- Stops chamber air from sinking through a hollow shaft into the spindle below, while five leads pass.
- Sits in a plain bore of 110 mm. Taking the bore's upper rim as z 0, a pilot fills it from z −11 downward.
- One 6 mm lead passes on the axis.
- Four 10 mm leads pass at 14 mm radius, 90° apart.
- Air above: −70 to +120 °C. Below: room temperature.
- Turns with the shaft and leads at up to 1,000 deg/s. There is no pressure difference to hold.
- Must come out by hand for rewiring.
- 12 a year.

The plug has to stay soft at −70 °C and survive +120 °C, which points to silicone. With no pressure to hold, a flat disc cut from sheet will do, and it needs no mould for 12 pieces a year.

It is 6 mm thick, so it fits in the 11 mm above the pilot. I cut it to 112 mm for the 110 mm bore. That squeeze holds it without a groove or glue, and it can be pulled out again.

Each hole is 5% smaller than its lead: 9.5 mm for the four outer ones and 5.7 mm for the middle one. The material closes round the leads. Between the middle hole and its neighbours 6.4 mm remains, enough to keep the disc from tearing as the leads are threaded.

The model, in OpenSCAD:

```openscad
// Shaft plug. Here z 0 is its underside, which sits 6 mm below the bore's upper rim.

$fn = 192;

eps = 0.01;

PLUG_T = 6;
SHAFT_PLUG_D = 112;
HOSE_D = 10;
USER_LEAD_R = 14;

function polar(radius, degrees) = [radius * cos(degrees), radius * sin(degrees)];

// A plug as cut: larger than its bore, and its holes 5% under what passes through them, given as [diameter, place].
module plug(outside, holes) {
    difference() {
        cylinder(d = outside, h = PLUG_T);
        for (h = holes)
            translate([h[1].x, h[1].y, -eps])
                cylinder(d = 0.95 * h[0], h = PLUG_T + 2 * eps);
    }
}

plug(SHAFT_PLUG_D, [
    [6, [0, 0]],
    for (a = [0:90:270]) [HOSE_D, polar(USER_LEAD_R, a)]
]);
```
